The waist motor of a robot stands 103 mm beside the joint's axis, and a gear pair between them must slow it about 3.1 times. This part is the large gear of that pair; its pinion will be cut to match. It sits on the reducer's hollow input sleeve, 62 mm in diameter, against a flange 88 mm across with six M5 threads on a 75 mm circle. The chamber around it is 170 mm across, with 22 mm of height above the flange for gear and screw heads. The peak torque is 47 N m, at up to 950 rpm, in grease. Play in the teeth shows at the robot's tool. Yearly need: 400.

Module 2 with 78 teeth, against a pinion of 25, gives 3.12 to 1 and a centre distance of 2 × (78 + 25) / 2 = 103 mm. The tips reach 160 mm, which leaves 5 mm all round in the chamber.

The gear is 14 mm thick. At 47 N m the teeth carry 603 N, and bending is about 603 / (14 × 2 × 0.44) = 49 MPa, low for 42CrMo4. With M5 heads on top it takes 19 of the 22 mm. A plain disc is enough, so there are no web or hub to turn.

It is turned, hobbed and drilled, then hardened against wear. The 62 mm bore is ground last, since hardening moves it and the bore alone centres the teeth. Each tooth is cut 0.1 mm thin, which leaves running play without much lost motion. Six 5.5 mm holes take the screws.

The model, in build123d:

```python
"""Waist wheel."""

import math
from collections import namedtuple
from build123d import *

STOCK = 3  # on machined faces of castings
LEAD = 0.5  # lead-in chamfer
PITCH = {3: 0.5, 4: 0.7, 5: 0.8, 6: 1, 8: 1.25, 10: 1.5, 12: 1.75, 16: 2}
TAP_DRILL = {3: 2.5, 4: 3.3, 5: 4.2, 6: 5, 8: 6.8, 10: 8.5, 12: 10.2, 16: 14}
CLEAR = {3: 3.4, 4: 4.5, 5: 5.5, 6: 6.6, 8: 9, 10: 11, 12: 13.5, 16: 18}
Flat = namedtuple("Flat", "what plane length width stock", defaults=[2 * STOCK])
Bore = namedtuple("Bore", "what plane d depth cored fit", defaults=[0, False])
Pocket = namedtuple("Pocket", "what plane span r0 r1 depth")
Undercut = namedtuple("Undercut", "what plane d rim width")
Slit = namedtuple("Slit", "what plane start end width depth")
Holes = namedtuple("Holes", "what plane points d depth kind fine", defaults=["drill", 0])  # drill, tap, tap through, port, ream, spot; fine: the pitch, if not coarse
PORT_THREAD = 11  # a port is tapped so deep, and its tap drill runs on as the way for air or grease
BoltCircle = namedtuple("BoltCircle", "pcd count screw")
Turned = namedtuple("Turned", "outside inside blends", defaults=[{}])  # steps (diameter, up to z) from z = 0; blends: the radius at a corner (r, z)


def facing(way, x=0, y=0, z=0):
    """The plane through a point whose normal is +X, -X, +Y, -Y, +Z or -Z."""
    normal = [(way[1] == axis) * int(way[0] + "1") for axis in "XYZ"]
    return Plane((x, y, z), x_dir=(0, 1, 0) if way[1] == "X" else (1, 0, 0), z_dir=normal)


def polar(r, angle):
    return r * math.cos(math.radians(angle)), r * math.sin(math.radians(angle))


def ring(bolts):
    """The places on a bolt circle, half a step off the x axis."""
    return [polar(bolts.pcd / 2, 360 * (k + 0.5) / bolts.count) for k in range(bolts.count)]


def cleared(what, plane, bolts, depth):
    return Holes(what, plane, ring(bolts), CLEAR[bolts.screw], depth)


CENTRE = [(0, 0)]
Reducer = namedtuple("Reducer", "name ratio od pilot output length flange case_bolts output_bolts bore grams")
CYCLO_50C = Reducer("cycloidal reducer, hollow, size 50, 32.5 to 1, 490 N m", 32.5, 222, 186, 160, 80, (23, 48), BoltCircle(204, 12, 8), BoltCircle(125, 6, 12), 62, 14600)
WHEEL_BOLTS = BoltCircle(75, 6, 5)
MODULE = 2
WHEEL_TEETH = 78
BACKLASH = 0.1
WHEEL = Turned([(MODULE * (WHEEL_TEETH + 2), 14)], [(CYCLO_50C.bore, 14)])
WHEEL_CUTS = [cleared("screws", facing("+Z", z=WHEEL.outside[0][1]), WHEEL_BOLTS, WHEEL.outside[0][1])]
UP = (Align.CENTER, Align.CENTER, Align.MIN)
CUT = Mode.SUBTRACT


def spin(profile, plane=Plane.XY, mode=Mode.ADD, blends=()):
    """Revolves a profile of (radius, height) about the plane's normal; blends: (corner, radius)."""
    with BuildSketch(Plane(plane.origin, plane.x_dir, -plane.y_dir)) as half:
        Polygon(*profile, align=None)
        for corner, radius in blends:
            fillet(half.vertices().sort_by_distance(Vector(profile[corner]))[0], radius)
    revolve(half.sketch, Axis(plane.origin, plane.z_dir), mode=mode)


def round_bar(d, low, high, plane=Plane.XY, points=CENTRE, mode=Mode.ADD):
    with Locations(plane.offset(low)), Locations(*points):
        Cylinder(d / 2, high - low, align=UP, mode=mode)


def block(length, width, height, plane=Plane.XY, points=CENTRE, radius=0, taper=0, mode=Mode.ADD):
    with BuildSketch(plane) as outline:
        with Locations(*points):
            RectangleRounded(length, width, radius) if radius else Rectangle(length, width)
    extrude(outline.sketch, height, dir=plane.z_dir, taper=taper, mode=mode)


def racetrack(span, r0, r1, plane=Plane.XY):
    """The outline round two circles: r0 at the origin and r1 at x = -span."""
    sine = (r0 - r1) / span
    cosine = math.sqrt(1 - sine ** 2)
    a, b = (-r0 * sine, r0 * cosine), (-span - r1 * sine, r1 * cosine)
    with BuildSketch(plane) as outline:
        with BuildLine():
            ThreePointArc((a[0], -a[1]), (r0, 0), a)
            Line(a, b)
            ThreePointArc(b, (-span - r1, 0), (b[0], -b[1]))
            Line((b[0], -b[1]), (a[0], -a[1]))
        make_face()
    return outline.sketch


def machine(cuts):
    """Takes faces, bores, pockets and holes out of the part that is being built."""
    for cut in cuts:
        if isinstance(cut, Flat):
            block(cut.length, cut.width, cut.stock + STOCK, cut.plane, mode=CUT)
        elif isinstance(cut, Bore):
            r, lead = cut.d / 2, LEAD * cut.fit
            mouth = [(r, -lead), (r + lead, 0)] if lead else [(r, 0)]
            spin([(0, -cut.depth), (r, -cut.depth), *mouth, (0, 0)], cut.plane, CUT)
        elif isinstance(cut, Pocket):
            extrude(racetrack(cut.span, cut.r0, cut.r1, cut.plane), cut.depth, dir=-cut.plane.z_dir, mode=CUT)
        elif isinstance(cut, Undercut):
            spin([(cut.d / 2, 0), (cut.rim / 2, 0), (cut.rim / 2, -cut.width), (cut.d / 2, -cut.width)], cut.plane, CUT)
        elif isinstance(cut, Slit):
            with BuildSketch(cut.plane) as slit:
                SlotCenterPoint((Vector(cut.start) + Vector(cut.end)) / 2, cut.end, cut.width)
            extrude(slit.sketch, cut.depth, dir=-cut.plane.z_dir, mode=CUT)
        elif cut.kind == "port":
            round_bar(cut.d, -PORT_THREAD, 0, cut.plane, cut.points, CUT)
            round_bar(cut.d - cut.fine if cut.fine else TAP_DRILL[cut.d], -cut.depth, 0, cut.plane, cut.points, CUT)
        else:
            round_bar(cut.d, -cut.depth, 0, cut.plane, cut.points, CUT)
            if cut.kind == "tap":
                round_bar(TAP_DRILL[cut.d], -cut.depth - 3 * PITCH[cut.d], 0, cut.plane, cut.points, CUT)


def turned_edge(steps, way, blends):
    """One side of a turned profile, with its outer corners chamfered: way is 1 outside and -1 in a bore."""
    points, z0 = [], 0
    for k, (d, z1) in enumerate(steps):
        r = d / 2
        free0, free1 = (k == 0 or way * (d - steps[k - 1][0]) > 0), (k == len(steps) - 1 or way * (d - steps[k + 1][0]) > 0)
        points += [(r - way * LEAD, z0), (r, z0 + LEAD)] if free0 and (r, z0) not in blends else [(r, z0)]
        points += [(r, z1 - LEAD), (r - way * LEAD, z1)] if free1 and (r, z1) not in blends else [(r, z1)]
        z0 = z1
    return points


def turned_profile(piece):
    """The outside and the bore of a turned piece, each from z = 0 upward."""
    length = piece.outside[-1][1]
    bore = turned_edge(piece.inside, -1, piece.blends) or [(0, 0)]
    if bore[-1][1] < length:
        floor = [(piece.inside[-1][0] / 2, piece.inside[-1][1]), (0, piece.inside[-1][1])] if piece.inside else []
        bore = bore[:-2 if floor else None] + floor + [(0, length)]
    return turned_edge(piece.outside, 1, piece.blends), bore


def lathe_piece(piece, cuts=()):
    outside, bore = turned_profile(piece)
    profile = outside + bore[::-1]
    with BuildPart() as part:
        spin(profile, blends=[(profile.index(corner), radius) for corner, radius in piece.blends.items()])
        machine(cuts)
    return part.part


def gear_outline(teeth, plane=Plane.XY):
    """Involute teeth of 20 degrees, the first on the x axis."""
    pitch, pressure = MODULE * teeth / 2, math.radians(20)
    base, root, tip = pitch * math.cos(pressure), pitch - 1.25 * MODULE, pitch + MODULE
    involute = lambda a: math.tan(a) - a
    half = lambda r: math.degrees((math.pi * MODULE / 2 - BACKLASH) / (2 * pitch) + involute(pressure) - involute(math.acos(min(base / r, 1))))
    foot = max(base, root + 0.4 * MODULE)
    with BuildSketch(plane) as outline:
        with BuildLine():
            for k in range(teeth):
                at = lambda r, side, spread=0: polar(r, 360 * k / teeth + side * (half(r) + spread))
                spread = math.degrees(0.12 * MODULE / root)
                for side in (-1, 1):
                    Line(at(root, side, spread), at(foot, side))
                    ThreePointArc(at(foot, side), at((foot + tip) / 2, side), at(tip, side))
                ThreePointArc(at(tip, -1), at(tip, 0), at(tip, 1))
                Line(at(root, 1, spread), polar(root, 360 * (k + 1) / teeth - half(root) - spread))
        make_face()
    return outline.sketch


with BuildPart() as wheel:
    extrude(gear_outline(WHEEL_TEETH), WHEEL.outside[0][1], dir=(0, 0, 1))
    add(lathe_piece(WHEEL), mode=Mode.INTERSECT)
    machine(WHEEL_CUTS)

result = wheel.part
```
